- Balances the rocking of a mixer's crank at 3,000 rpm. It must put about 370 g mm on the crank pin's side of the shaft axis.
- Datum: underside of the crank's hub (25 mm across), on the shaft axis.
- A 12 mm round nose projects 6 mm down from the hub.
- Two M3 screws pass up through part and hub, 9 mm either side of the axis, square to the pin's direction. Their heads are 3 mm high.
- Below: motor screw heads reach up to 5.4 mm under the datum, between 15 and 24 mm radius. Fixed faces lie 9 mm under it out to 12.5 mm radius, and 8.5 mm under it beyond.
- A fixed rubber wall surrounds it at 33 mm radius.
- Dry, inside a cover. 3,000 a year.

The moment has to fit into 5.4 mm of height, so density decides the material. Steel does it in 4 mm; aluminium of the same outline would need 4 x 7.85 / 2.7 = 11.6 mm. A flat plate cut by laser needs no tool, and zinc plating keeps it from rusting.

The shape is a half disc of 27 mm radius, which puts the metal far out and leaves 6 mm to the rubber wall. A round eye completes it over the nose, with 0.2 mm of play a side. The half disc gives 412 g mm, and the eye's far half takes back 41, so 371 g mm remain.

At 314 rad/s that pulls with 37 N, shared by two M3 screws in drilled 3.4 mm holes. The plate clears the motor's screws by 1.4 mm, and its own screw heads clear the fixed face below them by 2 mm.

The model, in build123d:

```python
"""Trim weight; z = 0 is its underside, and its top at z = 4 lies against the hub's underside. The crank pin is toward +x."""

from build123d import *

NOSE_D = 12
HUB_D = 25
TRIM = (27, 4)
WEIGHT_SCREWS = [(0, -9), (0, 9)]
M3_CLEAR = 3.4
size = TRIM
side = Keep.TOP
eye_x = 0
eye_d = NOSE_D
screw_d = M3_CLEAR

with BuildPart() as plate:
    with BuildSketch() as outline:
        Circle(size[0])
        split(bisect_by=Plane.YZ, keep=side)
        Circle(HUB_D / 2)
        fillet([v for v in outline.vertices() if abs(v.X) < 1], 2)
        with Locations((eye_x, 0)):
            Circle(eye_d / 2 + 0.2, mode=Mode.SUBTRACT)
        with Locations(*WEIGHT_SCREWS):
            Circle(screw_d / 2, mode=Mode.SUBTRACT)
    extrude(amount=size[1])

result = plate.part
```
